Technicians pull a USB type A plug out of a server by this part many times a week, often with another plug right beside it, so the USB standard limits it to 16 x 8 mm across. The plug's metal shell is 12 x 4.5 mm; taking x = 0 where the free 12 mm of it begins, the rest runs back to x = -16, with dents 3 long, 7 wide and 0.8 mm deep in its top and underside at x = -8, and a 3.2 mm PVC cable leaves the end and may be pulled with 40 N. Yearly need: 10,000.

The standard leaves at most 2 mm round the shell, too little for two clipped halves with a joint. I mould TPE over shell and cable in one piece instead, in a grade that adheres to the PVC jacket.

The hood is 15.6 x 7.8 mm at its widest, with flanks drafted from the parting plane. Its walls are 1.8 mm at the sides and 1.65 mm above and below. Three finger grooves on each face are 0.4 mm deep and leave at least 1.25 mm.

Fingers pull on the hood while the socket holds the shell, so TPE fills the two dents as keys. They offer 2 x 3 x 7 = 42 mm² in shear, about 1 MPa at 40 N.

The body is 18 mm long and closes 2 mm behind the shell. A 10 mm tail then tapers from 6.8 to 5.4 mm, with three grooves that let it bend with the cable.

The part in CadQuery (millimetres):

```python
"""USB hood."""

import cadquery as cq

DRAFT = 1
USB_D = 3.2
GROOVE_PITCH = 2.6
GROOVE_W = 0.8
EARS = (34, 14)
BOOT_L = 10
A_SHELL = (12, 4.5)
A_IN = 16
A_HOOD, A_HOOD_L = (15.6, 7.8), 18  # the standard allows 16 x 8
KEY = (3, 7, 0.8)  # dents in each connector's can, which its hood fills


def oblong(size, radius):
    """A section across x of an overmould: flat above and below, its flanks drafted from z = 0."""
    w, h = size[0] / 2, size[1] / 2
    lean = h * 0.035  # 2 degrees
    points = [(w, 0), (w - lean, h), (lean - w, h), (-w, 0), (lean - w, -h), (w - lean, -h)]
    outline = cq.Wire.makePolygon([cq.Vector(*p) for p in points], close=True)
    return cq.Sketch().face(outline).vertices(">Y or <Y").fillet(radius)


def rod(d, x0, x1):
    return cq.Workplane("YZ", origin=(x0, 0, 0)).circle(d / 2).extrude(x1 - x0)


def dent(x, height):
    """The keys in the top and the underside of a connector's can."""
    return (
        cq.Workplane("XY", origin=(x, 0, -height / 2))
        .rect(KEY[0], KEY[1])
        .extrude(KEY[2], taper=DRAFT)
        .mirror("XY", union=True)
    )


def boot(x, d, cable_d):
    """The grooved, tapering tail of a hood, from x backward."""
    root, tip = cq.Vector(x, d / 2), cq.Vector(x - BOOT_L, cable_d / 2 + 1.1)
    tail = (
        cq.Workplane("XY")
        .polyline([(x + 2, 0), (x + 2, d / 2), (root.x, root.y), (tip.x, tip.y), (tip.x, 0)])
        .close()
        .revolve(360, (0, 0, 0), (1, 0, 0))
    )
    centres = [root + (tip - root) * (k / 4) for k in (1, 2, 3)]
    grooves = (
        cq.Workplane("XY")
        .pushPoints([(c.x, c.y) for c in centres])
        .circle(GROOVE_W / 2)
        .revolve(360, (0, 0, 0), (1, 0, 0))
    )
    return tail.cut(grooves)


def grip(x, height):
    """Three finger grooves across the top of a hood, and three underneath."""
    return (
        cq.Workplane("XZ", origin=(x, 0, 0))
        .rarray(GROOVE_PITCH, height + 1.2, 3, 2)
        .circle(1)
        .extrude(EARS[0], both=True)
    )


def a_shell(x0, x1):
    return (
        cq.Workplane("YZ", origin=(x0, 0, 0))
        .rect(*A_SHELL)
        .extrude(x1 - x0)
        .edges("|X")
        .fillet(0.5)
        .cut(dent(-A_IN / 2, A_SHELL[1]))
    )


result = (
    cq.Workplane("YZ")
    .placeSketch(oblong(A_HOOD, 2.5))
    .extrude(-A_HOOD_L)
    .faces("<X")
    .edges()
    .fillet(1.8)
    .union(boot(-A_HOOD_L, A_HOOD[1] - 1, USB_D))
    .cut(grip(-A_IN / 2, A_HOOD[1]))
    .cut(a_shell(-A_IN, 0))
    .cut(rod(USB_D, -A_HOOD_L - BOOT_L, 0))
)
```
